A small four-axis robot arm stands on a pedestal made of two steel plates and this connecting piece.

- The plates are parallel, each 11 mm thick, with facing sides 139 mm apart. The piece joins them permanently.
- Take the arm's shoulder axis as origin. The plates run from x = -142 to 48, and each has a 40 mm hole through it at x = -47, y = 0.
- The upper plate has M8 threads at y = ±60, with x = 25 and -110. Keep these clear.
- The lower plate's screws are at y = ±78 and are tightened from above.
- Loads: 130 N m of tilting in any direction and 74 N m of twist, reversing at every move. Stiffness matters more than strength.
- Workshop air, some oil; 60 pedestals a year.

Reversing tilt and twist call for a closed section as wide as the screws allow. Rectangular hollow section 180 x 100 x 4 mm fits. Its long sides lie at y = ±50, leaving 6 mm to the edge of the M8 threads for a weld bead, and the lower screws stay well clear.

Across its weaker direction, 130 N m gives 130,000/74,000 = 1.8 MPa. Twist gives 74,000/(2 x 176 x 96 x 4) = 0.55 MPa. Both are far below what welded S235 bears in fatigue, and the tilt over 139 mm is about 0.02 mrad.

The piece is a square saw cut at 139 mm with no holes; the holes in the plates vent it during welding. It is welded all round to both plates, which are faced afterwards, so the saw cut need not set their parallelism. Paint follows welding.

The model, in FreeCAD:

```python
"""Riser tube. The origin lies on the tube's own axis, which stands at x = -47, y = 0 from the shoulder axis; z = 0 is the lower plate's upper side."""

import FreeCAD as App
import Part
from FreeCAD import Vector

RISER_H = 161
RISER_FLANGE_T = 11
RISER_TUBE = (180, 100, 4)


def block(x0, x1, y0, y1, z0, z1, r=0):
    """A box between two corners; r rounds its upright edges."""
    box = Part.makeBox(x1 - x0, y1 - y0, z1 - z0, Vector(x0, y0, z0))
    if r:
        upright = [e for e in box.Edges if e.BoundBox.ZLength > (z1 - z0) / 2]
        box = box.makeFillet(r, upright)
    return box


def slab(w, h, z0, z1, r=0, about=(0, 0)):
    return block(about[0] - w / 2, about[0] + w / 2, about[1] - h / 2, about[1] + h / 2, z0, z1, r)


def make_riser_tube():
    w, d, wall = RISER_TUBE
    tube = slab(w, d, 0, RISER_H - 2 * RISER_FLANGE_T, r=2.5 * wall)
    return tube.cut(slab(w - 2 * wall, d - 2 * wall, 0, RISER_H, 1.5 * wall))


result = make_riser_tube()
Part.show(result)
```
